Design the pin that cuts a 5.5 mm hole through 8 sheets of paper, sometimes ten. Heights are from the die face.

The pin slides in a 5.5 mm bore that reaches from 1.5 to 8.2 mm. The paper lies in the gap below the bore, and the pin must be clear of that gap at rest. The die is 5.58 mm wide. A 6 mm round bar, lying across the pin, presses on its top and moves it from 15.1 down to 9.8 mm. The bar rolls, and touches up to 1.2 mm off the axis.

A return spring, 9.7 mm outside and 7.7 inside, stands round the bore on a seat at 2.4 mm. It pushes the pin up and may not be pressed shorter than 6.2 mm. A hinge rod passes 5.5 mm from the pin's axis. Eight sheets load it with about 180 N, and less is better, since one hand drives six pins. We use 800,000 of this length a year, four per punch.

The pin needs a hard edge and a close fit, so it is C45, cold headed with its collar, notched, hardened and ground to 5.47 mm. That leaves 0.03 mm of play in the bore and 0.11 mm in the die.

A flat end would cut the whole circle at once. A 90 degree V across the end lets two tips pierce first, and the cut then runs round. Its root is rounded to 1.5 mm, which makes the notch 2.1 mm deep.

The length is 13.5 mm. At rest the tips stand 0.1 mm above the paper gap. At the end of the stroke the notch's root is 1.55 mm below the die face, so the chip is fully cut.

The collar is 10 mm across: it covers the spring and clears the hinge rod by 0.5 mm. At 1.2 mm thick it leaves the spring just its 6.2 mm. Its flat top lets the bar roll, and a 0.3 mm radius joins it to the shank.

The model, in OpenSCAD:

```openscad
// Punch pin, collar up. Heights here are from its tips, which at rest stand 1.6 mm above the die face.

$fn = 96;

HOLE_D = 5.5;
PIN_D = HOLE_D - 0.03;
PIN_L = 13.5;
NOTCH_ANGLE = 90;
NOTCH_R = 1.5;
COLLAR_D = 10;
COLLAR_T = 1.2;
NECK_R = 0.3;
length = PIN_L;

notch = 1 / tan(NOTCH_ANGLE / 2);

module pin() {
    neck_z = length - COLLAR_T;
    rotate_extrude()
        polygon(concat(
            [[0, 0], [PIN_D / 2, 0]],
            [for (a = [180 : -7.5 : 90])
                [PIN_D / 2 + NECK_R + NECK_R * cos(a), neck_z - NECK_R + NECK_R * sin(a)]],
            [[COLLAR_D / 2, neck_z], [COLLAR_D / 2, length], [0, length]]
        ));
}

// The V notch leaves two tips and a bevelled cutting edge between them
module vee() {
    rotate([90, 0, 0])
        linear_extrude(height = 2 * PIN_D, center = true)
            hull() {
                translate([0, notch * PIN_D / 2 - NOTCH_R / sin(NOTCH_ANGLE / 2)])
                    circle(r = NOTCH_R);
                polygon([
                    [-PIN_D, -notch * PIN_D / 2],
                    [PIN_D, -notch * PIN_D / 2],
                    [0, 0]
                ]);
            }
}

difference() {
    pin();
    vee();
}
```
